- This part stands on a robot's swing arm, centres the foot of the wheel's spring and meets the bump stop.
- Datum: the arm's flat top, on the spring's axis.
- Arm: 32 mm wide, with a 6.6 mm hole on the axis, open from below.
- Spring: 42 mm outside, 4 mm wire, its lower end 8 mm above the datum. It presses with 290 N at rest and about 370 N at full bump.
- Bump stop: a 20 mm rubber buffer inside the spring, its face 55 mm above the datum.
- Motion: the arm's pivot is 165 mm behind the axis and 62 mm below the datum. The stop must act after 5 degrees of upward swing.
- Worst load through the buffer and spring together: 883 N.
- Floor dust and damp.
- Quantity: 120 a year.

Everything here is round about one axis, so I turn it from 6061-T6 bar and anodise it against damp.

There are three steps. The 44 mm flange is 8 mm thick because the spring is wider than the arm and its wire runs past both edges. A 32 mm spigot, 10 mm high, centres the spring's 34 mm bore with 1 mm all round.

Above it a 22 mm anvil rises to 40 mm, which leaves 15 mm to the buffer. At 5 degrees the arm lifts the anvil's front edge by just about that. The swing also carries the anvil some 9.5 mm rearward, yet its front edge still lands under the buffer. Even the full 883 N at that edge, 10 mm off the anvil's axis, gives only 883 / 380 + 8,830 / 1,045 = 11 MPa.

An M6 thread, 13 mm deep from below, takes one screw through the arm. Small chamfers on spigot and anvil lead the spring on.

The model, in FreeCAD:

```python
"""Spring seat."""

import FreeCAD as App
import Part
from FreeCAD import Vector

SEAT_D, SEAT_T, SPIGOT_D, SPIGOT_H, ANVIL_D, ANVIL_H = 44, 8, 32, 10, 22, 40
SEAT_THREAD = 13


def top_edges(shape):
    top = shape.BoundBox.ZMax
    return [e for e in shape.Edges if abs(e.CenterOfMass.z - top) < 0.01]


seat = Part.makeCylinder(SEAT_D / 2, SEAT_T)
spigot = Part.makeCylinder(SPIGOT_D / 2, SEAT_T + SPIGOT_H)
spigot = spigot.makeChamfer(1, top_edges(spigot))
anvil = Part.makeCylinder(ANVIL_D / 2, ANVIL_H)
anvil = anvil.makeChamfer(1, top_edges(anvil))

seat = seat.fuse([spigot, anvil]).removeSplitter()
seat = seat.cut(Part.makeCylinder(6 / 2, SEAT_THREAD, Vector(0, 0, 0)))

result = seat
Part.show(result)
```
